- Torsion spring that drives the finger tabs of a burette clamp's two levers apart, which shuts the jaws; 30,000 a year.
- It sits round a painted 15.9 mm arbor in a round room of 22 mm, 14.3 mm long.
- Datum: pivot axis, z = 0 at the front leg's centre, z forwards. The front leg bears at (10, 9.6), the rear leg at (−10, 9.6) and z −11.7.
- Opening the levers turns the front leg clockwise, seen from the front, and the rear leg the other way, 66° between them.
- It must still press with the levers at rest. At 26° it gives at least 200 N mm, to grip the thinnest tube; at 66° no more than 600 N mm, to spare the fingers.
- Damp air, with splashes of dilute acid and alkali.

A torque that rises gently over 66° calls for plenty of wire in a short room. I use 1.9 mm stainless 301, coiled on a wire former; once fitted, it has six turns of 19.2 mm mean diameter at 1.95 mm pitch. The coil is 13.6 mm long in the 14.3 mm room, and its rate is 5.85 N mm per degree.

It is fitted with 28° of winding, of which 5 to 8° is lost as the coil leans on the arbor. That leaves about 275 N mm at 26° and 520 N mm at 66°. The bending stress is then 32 × 520 / (π × 1.9³) = 770 MPa, or about 830 on the inside of the curve.

The program draws the free shape, to which the spring is coiled: 6 − 28/360 = 5.92 turns of 19.45 mm mean diameter at 1.98 mm pitch, each leg tipped 14° away from the coil. Coiled to its fitted shape, with the legs in line, it would be slack at rest and give at most 26 × 5.85 = 152 N mm at 26°, short of the 200. At 21.35 mm outside, the free coil still enters the 22 mm room.

The coil is left-handed, so opening winds it tighter. Its bore shrinks from 17.3 to 16.7 mm, still clear of the arbor. The straight legs are 10 mm long, to reach their bearing points, with chamfered ends.

The part in FreeCAD (millimetres):

```python
"""Spring in its free shape, before fitting winds it. A left-hand coil with two straight legs; z = 0 at the front one's centre.

It lies a quarter turn clockwise from the brief, seen from the front: the brief's (x, y) is (y, -x) here.
"""

import FreeCAD as App
import Part
from FreeCAD import Vector

WIRE_D = 1.9
COIL_R = 9.6  # radius, turns and pitch are those of the fitted coil, levers at rest
COILS = 6
COIL_PITCH = 1.95
LEG_L, LEG_CHAMFER = 10, 0.3
PRELOAD = 28  # degrees that fitting winds in, half of them at each leg

# The free coil: the same wire and length in fewer turns, so wider and coarser
LOOSER = COILS / (COILS - PRELOAD / 360)
FREE_R, FREE_PITCH = COIL_R * LOOSER, COIL_PITCH * LOOSER
AXIS, TIP = Vector(0, 0, 1), PRELOAD / 2

helix = Part.makeHelix(FREE_PITCH, COIL_PITCH, FREE_R, 0, True)  # a sixth of the coil, just short of a full turn
helix.translate(Vector(0, 0, -COIL_PITCH))
profile = Part.Wire(Part.makeCircle(WIRE_D / 2, Vector(FREE_R, 0, -COIL_PITCH), Vector(0, -1, 0)))
turn = Part.Wire(helix).makePipeShell([profile], True, True)

turns = [turn.translated(Vector(0, 0, -count * COIL_PITCH)).rotated(Vector(0, 0, 0), AXIS, TIP - (count + 1) * PRELOAD / COILS)
         for count in range(COILS)]
spring = turns[0].multiFuse(turns[1:])

ends = [f for f in spring.Faces if isinstance(f.Surface, Part.Plane)]
low_end, high_end = sorted(ends, key=lambda f: f.CenterOfMass.z)
spring = spring.multiFuse([
    low_end.extrude(App.Rotation(AXIS, -TIP).multVec(Vector(0, LEG_L, 0))),
    high_end.extrude(App.Rotation(AXIS, TIP).multVec(Vector(0, -LEG_L, 0))),
])

tips = [e for f in spring.Faces if isinstance(f.Surface, Part.Plane) for e in f.Edges]
spring = spring.makeChamfer(LEG_CHAMFER, tips)

result = spring
Part.show(result)
```
